Four idle rollers let a curtain opener run along its rod while springs clamp it there. Each turns on a fixed steel pin.

- Pin: 2 mm across, its axis 8 mm from the line where the rod touches.
- Room: about 21.5 mm along the pin at the tightest place, in a window 16.7 mm wide.
- The rod crosses the roller at a right angle and touches it at one point, 1.8 to 7.6 mm from the roller's inner end, depending on the rod's thickness.
- Load there: up to 24 N, standing for months at one place.
- Speed: 0.1 m/s at the rim, a few runs a day.
- No oil or grease, since it would soil the curtain.
- Either end may face inward at assembly.
- 400,000 a year, indoors.

Dry running on a steel pin points to acetal, which slides well without grease. The pin's distance from the rod fixes the diameter at 16 mm. The length is 21 mm, which leaves about 0.5 mm of end play.

A solid roller this thick would sink and cool slowly, so it is cored from both ends. What remains is a rim about 1.5 mm thick, a slim hub and a 1.6 mm web between them at mid-length. The web is also the parting line, which makes both ends alike.

Outside and bore taper from the middle. The rim loses 0.17 mm of radius toward each end, which the rod does not notice. The bore is 2.18 mm at its waist and wider outside, so it clears the pin and both cores draw freely.

CAD program (FreeCAD, mm):

```python
"""Roller."""

import math
import FreeCAD as App
import Part
from FreeCAD import Vector

DRAFT = 0.6
SKIN_DRAFT = 0.9
RUN = 0.25  # running clearance of moulded bearings, on the diameter
ROLLER_D = 16
ROLLER_L = 21
PIN_D = 2


def tan(degrees):
    return math.tan(math.radians(degrees))


def turned(profile):
    """Revolves (radius, place along the axis) corners about Z."""
    points = [Vector(x, 0, z) for x, z in profile]
    half = Part.Face(Part.makePolygon(points + points[:1]))
    return half.revolve(Vector(0, 0, 0), Vector(0, 0, 1), 360)


r, mid, lean = ROLLER_D / 2, ROLLER_L / 2, ROLLER_L / 2 * tan(SKIN_DRAFT)
waist = (PIN_D + RUN * 0.7) / 2
bore = waist + mid * tan(DRAFT)
# Cored from both ends round a hub
end = [(r - lean, 0.4), (r - lean - 0.4, 0), (r - 1.5, 0), (r - 1.5 - lean, mid - 0.8), (bore + 1.2 + lean, mid - 0.8), (bore + 1.2, 0), (bore + 0.3, 0), (bore, 0.3)]
roller = turned([(r, mid), *end, (waist, mid), *[(x, ROLLER_L - z) for x, z in end[::-1]]])

result = roller
Part.show(result)
```
